A combat robot's nose is split by a slot for a spinning disc. This crosswise member closes the frame to the left of the slot, once at the top and once at the bottom. Distances are from the robot's centre plane.

- Outer end: welded to a 25.4 mm solid corner block whose inner face is at 307.6 mm.
- Rear side: a lengthwise rail at 134 mm and a nose strut at 103 mm, both 25.4 mm square, butt against it.
- Front side: a belt guard, 97 to 130 mm out, is welded on.
- Armour screws enter M6 sleeve nuts, 10 mm across and 25.4 mm long: one vertical at 291 mm, one fore and aft at 200 mm.
- When the disc bites, the strut loads this member with up to 3.8 kN vertically.

Yearly need: two.

The load case is a short overhang. The strut pushes at 103 mm and the lengthwise rail holds at 134 mm, so 3.8 kN acts on a 31 mm lever and gives 118 N m. A 25.4 mm square tube with a 1.5 mm wall has about 1,009 mm³ of section modulus. The stress is 117 MPa, half the yield of S235, and the tube matches its neighbours' faces.

It is sawn square at both ends, 217.3 mm long. The inner end falls at 90.3 mm, flush with the strut's inner face, so the strut is backed over its full width and the rail itself doesn't stick out towards the disc.

Two 10.1 mm holes go right through, 16.6 and 107.6 mm from the outer end and at right angles to each other. They take the sleeve nuts, which are welded in because a 1.5 mm wall holds too little M6 thread for armour screws.

The part in CadQuery (millimetres):

```python
"""Left front rail. X runs inward from the outer end, which is 307.6 mm from the robot's centre plane; Y is forward and Z up."""

import cadquery as cq

FRAME_W = 666
TUBE, TUBE_R = 25.4, 3
WALL = 1.5
NOSE_LEFT = 90.3  # where the front rails end beside the disc
NUT_HOLE = {6: 10.1}
SIDE_Y = (FRAME_W - TUBE) / 2
BAY_OUT = SIDE_Y - TUBE / 2
FRONT_TOP_Y, FRONT_FACE_Y = 291, 200

length = BAY_OUT - NOSE_LEFT
bore = (
    cq.Workplane("YZ")
    .rect(TUBE - 2 * WALL, TUBE - 2 * WALL)
    .extrude(length)
    .edges("|X")
    .fillet(TUBE_R - WALL)
)
top_holes = (
    cq.Workplane("XY")
    .center(BAY_OUT - FRONT_TOP_Y, 0)
    .circle(NUT_HOLE[6] / 2)
    .extrude(TUBE, both=True)
)
face_holes = (
    cq.Workplane("XZ")
    .center(BAY_OUT - FRONT_FACE_Y, 0)
    .circle(NUT_HOLE[6] / 2)
    .extrude(TUBE, both=True)
)

result = (
    cq.Workplane("YZ")
    .rect(TUBE, TUBE)
    .extrude(length)
    .edges("|X")
    .fillet(TUBE_R)
    .cut(bore)
    .cut(top_holes)
    .cut(face_holes)
)
```
